- A patient's lower back leans on a waist belt that is screwed to a metal bar behind it. This part keeps the patient from feeling the screws.
- Datum: the belt's middle, on its front face.
- Belt: padded fabric, 83 high. It is flat for 73 to each side of the middle, then curves forward round the waist.
- Two washers, 22 in diameter, lie flush in the belt's face, 55 to each side and about level with its middle.
- Load: the back's pressure through clothing, for up to four hours a day.
- The screws must stay reachable for a technician who is willing to replace this part.
- 100 a year.

Soft foam over the two washers is all that is needed. I cut it by laser from 10 mm sheet; a flat outline needs no mould, and a worn pad is cheap to replace.

At 140 mm wide it reaches 4 mm past the washers' outer edges, and ends 3 mm before the belt begins to curve, so it isn't bent and won't peel at its ends. At 78 mm high it stays about 2.5 mm inside the belt's edges. The corners are rounded by 15 mm, since square ones lift first.

It is bonded to the belt's face and has no holes, so nothing hard shows through. To reach the screws, the technician peels it off and bonds on a new one.

CAD program (CadQuery, mm):

```python
"""Lumbar pad. It covers the belt's screws

x points to the rear, y to the patient's right, z up. The origin is the whole product's: the belt's middle, on its front face, is at (-345.5, 0, 972.5).
"""

import cadquery as cq

PACK_FACE = -341
BELT_SCREWS = [(-55, 972), (55, 972)]
WEBBING_T = 1.5
BELT_T = 3
BELT_REAR = PACK_FACE - WEBBING_T - BELT_T / 2
LUMBAR_PAD = (140, 78, 10)

(wide, high, t), back = LUMBAR_PAD, BELT_REAR - BELT_T / 2

result = (
    cq.Workplane("YZ", origin=(back - t, 0, BELT_SCREWS[0][1]))
    .rect(wide, high)
    .extrude(t)
    .edges("|X")
    .fillet(15)
)
```
